When a circuit breaker's contacts part under load, the arc has to leave the fixed contact quickly and move in under a stack of steel splitter plates; this part gives it the path. It lies on a flat copper bar, in electrical contact with it, directly beyond the fixed contact, which is 10 mm wide and 3 mm high. From the contact's edge, the plates reach 15 mm outward, and their notches end about 11 mm out. The lowest plate's underside is 4.75 mm above the copper. The bar is 24 mm wide at the contact and 50 mm from 7 mm outward; a vent wall stands at 19 mm. The moving contact must never land on this part. Faults reach 20 kA, and 60,000 pieces are needed each year.

Arc roots will burn this surface, so I make it of steel, which melts some 450 °C higher than the copper beneath it. A flat blank is enough; it is brazed to the bar.

- **Height:** 2.5 mm. That is 0.5 mm below the contact's face, so the moving contact closes on silver only, and it leaves 2.25 mm of air under the first plate.
- **Length:** 15 mm, starting 0.2 mm from the contact. It passes the notches' ends and reaches the plates' far edge, so the arc arrives under solid steel.
- **Width:** 10 mm at the contact, to take the arc over from its whole edge, growing to 20 mm at the far end to spread the root.

The corners are rounded to 1.5 mm. The piece is tumbled after blanking and silvered together with the bar.

The part in build123d (millimetres):

```python
"""Arc runner. Leads the arc off the fixed tip and under the plates."""

from build123d import *

TIP_W = 10
RUNNER = (20, 15, 2.5)


def outline(*corners):
    """A polygon; a corner's third number is its radius."""
    with BuildSketch(mode=Mode.PRIVATE) as sketch:
        Polygon(*[c[:2] for c in corners], align=None)
        for x, y, radius in (c for c in corners if len(c) == 3):
            fillet(sketch.vertices().sort_by_distance((x, y, 0))[0], radius)
    face = sketch.face()
    return add(face if face.normal_at().Z > 0 else -face)


wide, long, t = RUNNER
with BuildPart() as runner:
    with BuildSketch():
        outline((-TIP_W / 2, 0, 1.5), (TIP_W / 2, 0, 1.5), (wide / 2, long, 1.5), (-wide / 2, long, 1.5))
    extrude(amount=t)

result = runner.part
```
